Four upright posts stand at the corners of a small tracked robot's hull and tie its floor, deck, side walls and end rails together. Heights are from the floor's upper face, widths from the post's axis.

- Floor at 0 and deck underside at 157.7 mm, each with a 5.5 mm hole on the axis.
- Side wall on the outer face, 10 mm from the axis, with 5.5 mm holes at 15 and 142 mm.
- End rail, 20 mm thick, on the front or rear face, 10 mm from the axis, with 5.5 mm holes at 10, 30 and 50 mm.
- The rear posts also carry cable clips on the inner face, at about 101 and 127 mm; more may be added later.
- Load: the 46 kg robot lifted by its rails at two diagonal corners, 226 N a post.
- Wet snow and meltwater.
- Four a year.

Three faces of this post need fixings, at heights that don't line up, and somebody will want another clip later. Slotted 20 x 20 mm profile in 6063-T6 answers all of that without a single cross hole: a nut slides to any height in any face. The faces lie 10 mm from the axis, as the wall and rail ask.

The post is sawn to 157.7 mm, which sets the deck's height. The profile's 4.2 mm core hole is tapped M5, 12 mm deep, at both ends, so floor and deck are screwed on along the axis. The slots open 6 mm wide between lips 2 mm thick.

Lifting puts 226 N into three rail screws, about 75 N each. It pulls along the slot, so friction has to hold it: at a coefficient of 0.15 that takes 500 N of clamp per screw, which is little for M5. Saw and tap are the only tools, and since both ends are alike the post can't be fitted upside down.

The model, in FreeCAD:

```python
"""Corner post."""

import FreeCAD as App
import Part
from FreeCAD import Vector

THIN = 2.28
BODY_Z = 255
FORMER_T = 5
BAR, SLOT, SLOT_LIP, SLOT_W, SLOT_DEPTH, WEB, CORE_D, END_TAP = 20, 6, 2, 12, 6, 1.2, 4.2, 12
FRAME_Z = 90
DECK_TOP = BODY_Z - FORMER_T
DECK_Z = DECK_TOP - THIN
CORNER_L = DECK_Z - FRAME_Z


def rod(d, z0, z1):
    """A round boss or hole from z0 to z1."""
    return Part.makeCylinder(d / 2, z1 - z0, Vector(0, 0, z0))


def both_sides(half):
    return [*half, *[(-x, y) for x, y in reversed(half)]]


def slotted_profile(length):
    """Slotted profile, one 20 mm cell."""
    face, core = BAR / 2, BAR / 2 - SLOT_DEPTH
    slot = both_sides([(SLOT / 2, face + 1), (SLOT / 2, face - SLOT_LIP), (SLOT_W / 2, face - SLOT_LIP), (SLOT_W / 2, SLOT_W / 2 + WEB), (core - WEB, core)])
    points = [Vector(x, y, 0) for x, y in slot]
    groove = Part.Face(Part.makePolygon(points + points[:1])).extrude(Vector(0, 0, length))

    block = Part.makeBox(BAR, BAR, length, Vector(-face, -face, 0))
    corners = [e for e in block.Edges if e.BoundBox.ZLength > length / 2]
    block = block.makeFillet(1, corners)
    grooves = [groove.rotated(Vector(0, 0, 0), Vector(0, 0, 1), turn) for turn in (0, 90, 180, 270)]
    return block.cut(grooves).cut(rod(CORE_D, 0, length))


length = CORNER_L

bar = slotted_profile(length)
bar = bar.cut(rod(5, 0, END_TAP))
bar = bar.cut(rod(5, length - END_TAP, length))

result = bar.removeSplitter()
Part.show(result)
```
